This is the outer wall round two lift-out water tanks at the top of a floor-standing dock. It carries the lid's rim but not the tanks. Datum: centre line, front face and lower seam; y to the rear.

- At the seam it continues a housing of 340 x 245 mm with 62 mm corners.
- The deck below has an upstand 30 mm high, 3.3 mm inside that outline, and two 2.3 mm pilot holes in its rear at x = ±60, z = 7.
- In front, a 3 mm panel ends 0.5 mm below the seam. The stub of its gate, in the middle of its top edge, needs 0.6 mm of room above the seam.
- The tanks lift straight out through x = ±144, y = 27 to 210; their lids are at z = 240, and their handles lean forward and reach z = 270.
- A lid rim 11 mm deep lies inside the top edge. Its pilots, open downward, are at (±158.5, 90), (±158.5, 160), (±80, 11) and (±30, 234.5).
- The lid's 3 mm hinge pins lie at y = 229, 6.1 mm above the rim's underside, and need support at x = ±53 and ±87.
- A 10 x 2 mm light shows in front at z = 252.
- Height: 330 mm at most.
- 300,000 a year; splashes, indoor light.

A tall visible wall with a ledge near its top suits one ABS moulding. At 278 mm high, draft matters: 1 degree would lose 4.9 mm a side, so I use 0.55 degrees and lose 2.7. Inside and outside lean together, which keeps the wall at 3 mm.

The ledge is 3 mm thick, with its top 12 mm below the edge. The rim therefore lies 1 mm sunk and is screwed from below through eight 3.2 mm holes, out of sight. The wall round it thins to about 2 mm. The ledge's opening is 292 x 192 mm and clears the tanks by 2 mm at the sides. Four small pads on the ledge hold the hinge pins up.

The bottom slips over the deck's upstand with 0.3 mm to spare, so the upstand locates it all round, and four screws hold it: two at the rear, and one in each side at y = 70, z = 7. Their holes are countersunk to lie flush. These and the light's slot run across the mould's opening, so slides form them.

The side screws hold the front down. With the rear ones alone, whoever lifts the dock by the ledge's opening would pull the shell's front off the upstand, and the dock would then hang from two screws and could fall. The deck has pilots only in its rear, so I ask its designer for two more of 2.3 mm to match the side holes, 12 mm deep from the shell's outside. They need bosses behind the upstand, 5.4 mm wide and 10.5 mm high, that end 13.5 mm in from the shell's outside. That leaves 12.5 mm to the tanks' way out.

CAD program (build123d, mm):

```python
"""Upper shell, in the whole dock's frame: the brief's datum lies at y = 30, z = 297."""

import math
from itertools import groupby
from build123d import *

def sin(a):
    return math.sin(math.radians(a))


def cos(a):
    return math.cos(math.radians(a))


def tan(a):
    return math.tan(math.radians(a))


def polar(r, angle, about=(0, 0)):
    return (about[0] + r * cos(angle), about[1] + r * sin(angle))


def both(*points):
    """The points, then their mirror images across x = 0."""
    return [(side * x, y) for side in (1, -1) for x, y in points]


DRAFT = 1
FINE_DRAFT = 0.55
WALL = 2
GATE_SINK = 0.6
CORNER = WALL / 2  # radius inside a corner of two walls; outside it has one wall more
CLEAR = 3.2
DOCK_W = 340
DOCK_Y = (30, 275)
DOCK_R = 62
SEAM_Z = 297
DOCK_TOP = 575
LIGHT_Z = 549
LIGHT_SIZE = (10, 2)
SHELL_SCREWS = both((60, 304))
SIDE_SCREW = (100, 304)  # y and z of one more in each side, which hold the front down
LEDGE_Z = 560
RIM_Z = (563, 574)
MOUTH = (-146, 146, 55, 247)
RIM_SCREWS = both((158.5, 120), (158.5, 190), (80, 41), (30, 264.5))
HINGE_X = 70
HINGE_Y = 259
HINGE_Z = 569.1
HINGE_W = 26
HINGE_D = 3


def rect(x0, x1, y0, y1, r=0):
    with BuildSketch() as plan:
        with Locations(((x0 + x1) / 2, (y0 + y1) / 2)):
            RectangleRounded(x1 - x0, y1 - y0, r) if r else Rectangle(x1 - x0, y1 - y0)
    return plan.face()


def box(at, w, h, r=0):
    return rect(at[0] - w / 2, at[0] + w / 2, at[1] - h / 2, at[1] + h / 2, r)


def disc(d, at=(0, 0)):
    return Face(Wire([Edge.make_circle(d / 2, Plane((*at, 0)))]))


def discs(d, places):
    return [disc(d, at) for at in places]


def hull(*rounds):
    """The outline of a belt laid round circles (x, y, r)."""
    ring = [c for c, _ in groupby(max(rounds, key=lambda c: c[0] * cos(a / 4 + 0.1) + c[1] * sin(a / 4 + 0.1) + c[2]) for a in range(1440))]
    ring = ring[:-1] if ring[0] == ring[-1] else ring
    pairs = list(zip(ring, ring[1:] + ring[:1]))
    leans = [math.degrees(math.atan2(b[1] - a[1], b[0] - a[0]) - math.acos((a[2] - b[2]) / math.dist(a[:2], b[:2]))) for a, b in pairs]
    edges = []
    for (a, b), lean, onward in zip(pairs, leans, leans[1:] + leans[:1]):
        bend = (onward - lean) % 360
        edges.append(Edge.make_line(polar(a[2], lean, a), polar(b[2], lean, b)))
        edges.append(Edge.make_three_point_arc(*(polar(b[2], lean + bend * k / 2, b) for k in range(3))))
    return Face(Wire(edges))


def pill(at, w, h):
    """A slot with round ends that lies along its longer side."""
    r, dx, dy = min(w, h) / 2, max(w - h, 0) / 2, max(h - w, 0) / 2
    return hull((at[0] - dx, at[1] - dy, r), (at[0] + dx, at[1] + dy, r))


def prism(outline, z0, z1, draft=None, at=Plane.XY):
    """The outline at z0, drawn out to z1 and narrowing by the draft. Walls to 3 mm go without."""
    height = abs(z1 - z0)
    draft = (DRAFT if height > 3.001 else 0) if draft is None else draft
    turn = Rot(0, 0, 0) if z1 > z0 else Rot(180, 0, 0)
    edges = (turn * outline).outer_wire().edges()
    if len(edges) == 1:
        r, foot = edges[0].radius, Plane(edges[0].arc_center)
        solid = Solid.make_cone(r, r - height * tan(draft), height, foot) if draft else Solid.make_cylinder(r, height, foot)
    elif draft:
        sheet = Face.make_rect(2000, 2000)  # so that the outline faces up
        solid = Solid.extrude_taper((sheet & (turn * outline)).face(), (0, 0, height), draft)
    else:
        solid = Solid.extrude(turn * outline, (0, 0, height))
    return at.location * Pos(0, 0, z0) * turn * solid


def pad(outlines, z0, z1, draft=None, at=Plane.XY, mode=Mode.ADD):
    add([prism(o, z0, z1, draft, at) for o in (outlines if isinstance(outlines, list) else [outlines])], mode=mode)


def pocket(outlines, z0, z1, draft=None, at=Plane.XY):
    """A cut whose mouth is the outline at z0."""
    pad(outlines, z0, z1, draft, at, Mode.SUBTRACT)


def cup(outline, z0, z1, r, draft=None, at=Plane.XY):
    """A prism whose far end has rounded edges."""
    solid = prism(outline, z0, z1, draft, at)
    return solid.fillet(r, solid.faces().sort_by(Axis(at.origin, at.z_dir), reverse=z1 < z0)[-1].edges()) if r else solid


def hollow(outline, z0, z1, r=CORNER, draft=None, at=Plane.XY):
    """A pocket whose floor meets its walls in a radius."""
    add(cup(outline, z0, z1, r, draft, at), mode=Mode.SUBTRACT)


def ring(profile, arc=360):
    """A profile of (radius, z) points revolved about z."""
    return Solid.revolve(Face(Wire.make_polygon([(r, 0, z) for r, z in profile])), arc, Axis.Z)


def facing(angle, z=0):
    """An upright plane through the z axis that looks outward at the angle."""
    return Plane((0, 0, z), x_dir=(-sin(angle), cos(angle), 0), z_dir=(cos(angle), sin(angle), 0))


REAR = facing(90)


def dock_plan(inset=0):
    return rect(-DOCK_W / 2 + inset, DOCK_W / 2 - inset, DOCK_Y[0] + inset, DOCK_Y[1] - inset, DOCK_R - inset)


SHELL_TAPER = (DOCK_TOP - SEAM_Z) * tan(FINE_DRAFT)
LIGHT_Y, SHELL_SCREW_Y = DOCK_Y[0] + (LIGHT_Z - SEAM_Z) * tan(FINE_DRAFT), DOCK_Y[1] - 0.3


def shell_ports():
    countersink = ring([(0, -4), (CLEAR / 2, -4), (CLEAR / 2, CLEAR / 2 - 3), (3.15, 0.15), (3.15, 65), (0, 65)])
    return [prism(pill((0, LIGHT_Z), *LIGHT_SIZE), LIGHT_Y + 4, -40, 0, REAR)], [REAR.location * Pos(*at, SHELL_SCREW_Y) * countersink for at in SHELL_SCREWS], [Pos(s * (DOCK_W / 2 - 0.3), *SIDE_SCREW) * Rot(0, 90 * s, 0) * countersink for s in (1, -1)]


HINGE_CHEEKS = [s * HINGE_X + way * (HINGE_W / 2 + 3.7) for s in (1, -1) for way in (1, -1)]

with BuildPart() as part:
    pad(dock_plan(), SEAM_Z, DOCK_TOP, FINE_DRAFT)
    hollow(dock_plan(3), SEAM_Z, LEDGE_Z, 1.5, FINE_DRAFT)
    hollow(dock_plan(SHELL_TAPER + 1.8), DOCK_TOP, RIM_Z[0], 0.45, FINE_DRAFT)
    pocket([rect(*MOUTH, 34)] + discs(CLEAR, RIM_SCREWS), RIM_Z[0], LEDGE_Z)
    pocket(rect(-7, 7, DOCK_Y[0] + 1.2, DOCK_Y[0] + 5), SEAM_Z, SEAM_Z + GATE_SINK)  # room for the panel's gate
    pad([box((x, HINGE_Y), 4, 2.2) for x in HINGE_CHEEKS], RIM_Z[0], HINGE_Z - HINGE_D / 2 - 0.1)  # hold the hinge pins up
    add([port for ports in shell_ports() for port in ports], mode=Mode.SUBTRACT)

result = part.part
```
